Please design the terminal that cuts through a wire's insulation and grips its copper in a network jack. There are eight per jack, so 8,000,000 a year. Heights are in mm above the underside of the jack's tray, not of the feet below it. It stands on a board whose top is at z 3.0 and underside at z 2.0, and is soldered into a 0.8 hole, 0.5 to one side of its centreline; it must stand by itself until then. A plastic pocket 0.55 thick surrounds it: 2.7 wide up to z 4.9, narrowing to 2.0 at z 9.0, and open at z 13.6. The wire, solid copper of 0.40 to 0.57, about 1 over its insulation, is pushed down square to it by a punch-down tool and comes to rest on z 9.0. The joint carries 1.5 A and must keep air out for years.

A springy metal must keep squeezing the copper, so this is phosphor bronze, stamped from 0.4 mm strip and tinned.

The fork's V mouth, 1.2 mm wide, leads the wire into a 0.32 mm slit, 0.08 mm narrower than the thinnest conductor. The slit ends in a rounded eye 0.4 mm wide, which spares the tines' root a sharp corner. I estimate 11 N a tine on the thinnest wire, to be tested. Thicker wire spreads the tines for good, so a used terminal takes only the same or a thicker wire.

The body is 2.6 mm wide at the board, so its shoulders pass the tool's push into it. It tapers to 1.6 mm at z 10, inside the narrowing pocket, which leaves the tines 0.1 mm a side to spread at z 9 and 0.2 mm from z 10 up. The pointed tail is 0.8 mm wide, 0.89 mm across its corners, and so stands tight in its hole.

The part in CadQuery (millimetres):

```python
"""IDC."""

import cadquery as cq

BOARD_T = 1.0
BOARD_Z = 2.0
BOARD_TOP = BOARD_Z + BOARD_T
TAIL_Z = 1.5
IDC_W = 2.6
IDC_TIP_W = 1.6
IDC_T = 0.4
IDC_TOP = 12.0
IDC_TAIL, TAIL_OFFSET = 0.8, 0.5  # 0.09 tight across its corners, so that it stands as it is pressed in
SLIT_W, SLIT_Z, FORK_W, FORK_H, EYE_W, EYE_Z = 0.32, 8.6, 1.2, 1.2, 0.4, 7.2  # short tines cut the insulation and flatten the copper, 26 to 23 AWG
BODY_Z, TAPER_Z = 4.9, 10.0  # it tapers from its body up past the seated wire


def symmetric(*half):
    """Sketches an outline from its right half, given from the bottom up."""
    return cq.Workplane("XZ").polyline([*half, *[(-u, v) for u, v in reversed(half)]]).close()


body = symmetric(
    (IDC_W / 2, BOARD_TOP), (IDC_W / 2, BODY_Z), (IDC_TIP_W / 2, TAPER_Z), (IDC_TIP_W / 2, IDC_TOP)
).extrude(IDC_T / 2, both=True)
tail = (
    symmetric((IDC_TAIL / 4, TAIL_Z), (IDC_TAIL / 2, BOARD_Z), (IDC_TAIL / 2, BOARD_TOP))
    .extrude(IDC_T / 2, both=True)
    .translate((TAIL_OFFSET, 0, 0))
)
slit = symmetric(
    (SLIT_W / 2, SLIT_Z - EYE_W), (SLIT_W / 2, IDC_TOP - FORK_H), (FORK_W / 2, IDC_TOP)
).extrude(IDC_T / 2, both=True)
eye = (
    cq.Workplane("XZ")
    .center(0, (EYE_Z + SLIT_Z) / 2)
    .slot2D(SLIT_Z - EYE_Z, EYE_W, 90)
    .extrude(IDC_T / 2, both=True)
)

result = body.union(tail).cut(slit).cut(eye)
```
